- Design the wheel that takes a motor pinion's turning to an idler shaft in an electric actuator, in both directions. Yearly need: 20,000, one per actuator.
- Datum: the shaft's axis, and the front bush's flange face at 0, with rearward positive.
- Pinion: 18 spur teeth, module 0.6, 20°, profile shift +0.4. It lies from 0 to 9 mm, 23.64 mm off the axis.
- Shaft: 9.97 mm ground steel. Its key is 3 mm wide, lies from 3.2 to 19.2 mm and stands 6.2 mm from the axis.
- The bush flange, 22 mm across, limits forward movement and needs 0.2 mm of play. A gear on the same shaft starts at 10.2 mm.
- A round boss, 30.4 mm in radius, stands beside the wheel with its centre 50 mm off the axis.
- The motor is rated at 0.42 N m and runs at up to 4,650 rpm.
- Greased, in a sealed case; -40 to +85 °C outside.

The centre distance sets the tooth count: 2 × (23.64 / 0.6 - 0.4) - 18 = 60, without profile shift. The tips reach 37.2 mm across and pass the boss with 1 mm to spare.

Rated torque is 0.42 × 60 / 18 = 1.4 N m, or 1.4 / 0.018 = 78 N at the teeth. That is light for steel teeth meshing over 8.8 mm.

I chose sintered steel. At 20,000 a year, one pressing forms teeth, bore and keyway together, with no hobbing or broaching. Hardening resists wear, and the bore is ground afterwards.

The wheel is a plain disc 10 mm wide, so the press tool needs only one level. It fills the space up to the gear and leaves the 0.2 mm of play. Its flat front face can run against the bush flange.

The 9.95 mm bore is a 0.02 mm press fit that centres the wheel, while the key carries torque. The keyway floor clears the key by about 0.17 mm, so the key can't push the wheel off centre.

The part in build123d (millimetres):

```python
"""Idler wheel. Its front face is drawn at z = 0, and sits 0.2 mm behind the bush flange's face."""

from math import acos, cos, pi, radians, sin, tan
from build123d import *

FINE = 0.6
WHEEL_TEETH = 60
WHEEL_W = 10
SHAFT_D = 10
IDLER_BORE = SHAFT_D - 0.05
IDLER_KEY = (3, 16, 1.8, 1.4)
CUT = Mode.SUBTRACT


def polar(r, angle):
    return (r * cos(angle), r * sin(angle))


def teeth(module, count, shift=0):
    """The outline of an involute spur gear, 20 degrees, with a tooth on +X."""
    pitch = module * count / 2
    base, root, tip = pitch * cos(radians(20)), pitch + (shift - 1.25) * module, pitch + (shift + 1) * module
    involute = lambda r: tan(acos(base / r)) - acos(base / r)
    half = lambda r: (pi / 2 - 0.08 + 2 * shift * tan(radians(20))) / count + involute(pitch) - involute(r)  # thinned for backlash
    foot = max(base, root + 0.3 * module)
    side = [(r, half(r)) for r in (foot, pitch + shift * module, tip)]
    with BuildSketch(mode=Mode.PRIVATE) as gear:
        with BuildLine():
            for k in range(count):
                a, b = 2 * pi * k / count, 2 * pi * (k + 1) / count
                ThreePointArc(*[polar(r, a - h) for r, h in side])
                Line(polar(tip, a - half(tip)), polar(tip, a + half(tip)))
                ThreePointArc(*[polar(r, a + h) for r, h in side])
                ThreePointArc(polar(foot, a + half(foot)), polar(root, (a + b) / 2), polar(foot, b - half(foot)))
        make_face()
    return gear.sketch


def keyed_bore(d, key, length, sunk, deep, stock=0):
    """A bore with a DIN 6885 keyway on +X."""
    with BuildSketch(mode=Mode.PRIVATE) as bore:
        Circle((d - stock) / 2)
        with Locations((d / 2 + deep - key / 2, 0)):
            RectangleRounded(key, key + 0.04, 0.2)
    return bore.sketch


module = FINE
count = WHEEL_TEETH
width = WHEEL_W

with BuildPart() as gear:
    extrude(teeth(module, count), width)
    extrude(keyed_bore(IDLER_BORE, *IDLER_KEY), width, mode=CUT)

result = gear.part
```
